Three phases of a servo motor meet at one neutral point, and this conductor makes it, once in each of 3,000 motors a year. It joins three flat coil tails, 5.6 mm wide and 2 mm thick, whose centres lie 56 mm out along three teeth that stand 30° apart and 11.5 mm to the same side of each tooth's middle. The joints take up the last 5.6 mm of the tails, the current is 54.7 A a phase and 130 A at peak, the rows of other connectors begin just outside the tails, and nothing may come nearer to the motor's axis than 51.2 mm, where the potting resin ends.

Other connectors occupy the outside of these tails, so the neutral runs along their inner faces. Its middle line lies 54 mm out and its inner face 53 mm, which leaves 1.8 mm for resin toward the rotor.

A plain arc would touch each flat tail along a line only. I bend the strip so that it runs straight and square past each tooth's tail, with the turning done between the tails at 6 mm radius. Every joint then laps the full 5.6 mm width.

The strip is flat copper of 5.6 by 2 mm, on edge to the plane, so it bends over its thin side. At the neutral the three currents cancel, and no stretch carries more than one phase: 54.7 / 11.2 = 4.9 A/mm². One piece serves all three tails, with three soldered joints and no branch.

The part in OpenSCAD (millimetres):

```openscad
// Star link.

$fn = 96;

TEETH = 12;
TOOTH_W = 15;
LINER_T = 1;
COIL_PLAY = 0.2;
WIRE_W = 5.6;
WIRE_T = 2;
COIL_FROM = 56;
LINK_BEND = 6;
LINK_KNEE = 18;
TOOTH_PITCH = 360 / TEETH;
COIL_R = TOOTH_W / 2 + LINER_T + COIL_PLAY + WIRE_W / 2;

function on_tooth(k, outward, sideways) =
    let (a = k * TOOTH_PITCH)
    [outward * cos(a) - sideways * sin(a), outward * sin(a) + sideways * cos(a)];

LAP_FROM = COIL_R - WIRE_W / 2;
STAR_AT = COIL_FROM - WIRE_T;
STAR_LINK = [
    on_tooth(0, STAR_AT, -LAP_FROM - WIRE_W),
    on_tooth(0, STAR_AT, -2),
    on_tooth(1, STAR_AT, -LINK_KNEE),
    on_tooth(1, STAR_AT, -2),
    on_tooth(2, STAR_AT, -LINK_KNEE),
    on_tooth(2, STAR_AT, -LAP_FROM)
];

function heading(a, b) = atan2(b[1] - a[1], b[0] - a[0]);
function ahead(h) = [cos(h), sin(h)];
function left(h) = [-sin(h), cos(h)];

// Arc around corner b, shifted to the left of the path by side
function bend(a, b, c, r, side) =
    let (
        h = heading(a, b),
        turn = heading(b, c) - h,
        s = sign(turn),
        centre = b - r * tan(abs(turn) / 2) * ahead(h) + s * r * left(h),
        steps = ceil(abs(turn) * $fn / 360) + 1
    )
    [for (i = [0 : steps]) centre - (s * r - side) * left(h + turn * i / steps)];

// One edge of the strip, from the first corner to the last
function edge(p, r, side) =
    let (n = len(p) - 1)
    concat(
        [p[0] + side * left(heading(p[0], p[1]))],
        [for (i = [1 : n - 1]) each bend(p[i - 1], p[i], p[i + 1], r, side)],
        [p[n] + side * left(heading(p[n - 1], p[n]))]
    );

function reversed(p) = [for (i = [len(p) - 1 : -1 : 0]) p[i]];

module strip(corners, radius, thickness) {
    polygon(concat(
        edge(corners, radius, -thickness / 2),
        reversed(edge(corners, radius, thickness / 2))
    ));
}

linear_extrude(height = WIRE_W, center = true)
    strip(STAR_LINK, LINK_BEND, WIRE_T);
```
